A 110 g radar hangs under an 18 mm aluminium tube on a drone's landing gear, held by two of these clamps. The radar's flat back lies 13 mm below the tube's axis, and for each clamp it has one M4 thread, 8.5 mm deep, 19 mm to the side of that axis. The clamp must keep the radar from turning on the tube under vibration and landing shocks, yet allow its angle to be set at assembly, before the tube goes between its legs; it sees water, sun and spray chemicals, at 4,000 pieces a year.

One screw per clamp has to do two things: hold the radar and grip the tube. So the clamp is a ring with a slit at one side, whose two lips lie over the radar's thread. Tightening the screw closes the slit and draws both lips down onto the radar's back.

The ring has an 18 mm bore and a 4 mm wall, and slides on from the tube's end. The lips are 4 mm thick with a 1.5 mm slit between them. Together they are 9.5 mm high, so an M4 x 16 screw reaches 6.5 mm into the radar. As the slit closes, that grows to 8 mm at most, which still leaves 0.5 mm of the thread's depth.

The ring must bend as it closes, so I mould it in plain PA6 without glass. It is 12 mm wide and drafted 0.6° both ways from the middle. The screw's 4.5 mm hole runs across the mould's opening, so it is drilled afterwards in a jig.

CAD program (build123d, mm):

```python
"""Radar clamp."""

import functools
from collections import namedtuple
from build123d import *

BAR_D = 18
RADAR_CLAMP_W = 12
RADAR_SCREW_X = 19
RADAR_Z = -13  # the radar's back, below the tube's axis; measured along y here
COCK_THREAD, COCK_PITCH = 13.16, 1.337  # G1/4
PITCH = {3: 0.5, 4: 0.7, 5: 0.8, 6: 1, 8: 1.25, COCK_THREAD: COCK_PITCH}
Y = Vector(0, 1, 0)
once = functools.cache
Hole = namedtuple("Hole", "at along d depth thread sink fit flat", defaults=(0, 0, False, False))


def facing(at, way):
    """The place at a point whose z axis points that way."""
    return Plane(origin=at, z_dir=way).location


def shape(points, radius=0, plane=Plane.XY):
    """A sketch through these corners, rounded by the radius."""
    area = sum(a[0] * b[1] - a[1] * b[0] for a, b in zip(points, [*points[1:], points[0]]))
    with BuildSketch(plane) as sketch:
        Polygon(*(points if area > 0 else points[::-1]), align=None)
        if radius:
            fillet(sketch.vertices(), radius)
    return sketch.sketch


def both_ways(sketch, height, draft):
    """Feature: a sketch at z = 0, extruded to both sides with draft."""
    half = extrude(sketch, height / 2, taper=draft, mode=Mode.PRIVATE)
    add([half, half.mirror(Plane.XY)])


def drill(holes):
    """Feature: drilled, tapped and countersunk holes."""
    tools = []
    for hole in holes:
        r, core = hole.d / 2, (hole.d - PITCH[hole.d]) / 2 if hole.thread else hole.d / 2
        mouth = [(hole.sink / 2 + 1, -1), (r, hole.sink / 2 - r)] if hole.sink else [(r, -1 if hole.thread else 0)]
        step = [(r, hole.thread), (core, hole.thread)] if 0 < hole.thread < hole.depth else []
        profile = [(0, mouth[0][1]), *mouth, *step, (core if step else r, hole.depth), (0, hole.depth)]
        tools.append(facing(hole.at, hole.along) * Solid.revolve(shape(profile, plane=Plane.XZ).face(), 360, Axis.Z))
    add(tools, mode=Mode.SUBTRACT)


RADAR_CLAMP_HOLES = [Hole((RADAR_SCREW_X, RADAR_Z + 9.5, 0), -Y, 4.5, 10)]


@once
def radar_clamp_blank():
    """A slit ring along z, whose two lips a screw draws down onto the radar. z is the tube's axis, and y points up."""
    with BuildPart() as clamp:
        with BuildSketch() as profile:
            Circle(-RADAR_Z)
            add(shape([(0, RADAR_Z), (RADAR_SCREW_X + 6, RADAR_Z), (RADAR_SCREW_X + 6, RADAR_Z + 9.5), (0, RADAR_Z + 9.5)]))
            Circle(BAR_D / 2, mode=Mode.SUBTRACT)
            add(shape([(0, RADAR_Z + 4), (RADAR_SCREW_X + 7, RADAR_Z + 4), (RADAR_SCREW_X + 7, RADAR_Z + 5.5), (0, RADAR_Z + 5.5)]), mode=Mode.SUBTRACT)
        both_ways(profile.sketch, RADAR_CLAMP_W, 0.6)
    return clamp.part


blank = radar_clamp_blank()
holes = RADAR_CLAMP_HOLES

with BuildPart() as part:
    add(blank)
    drill(holes)

result = part.part
```
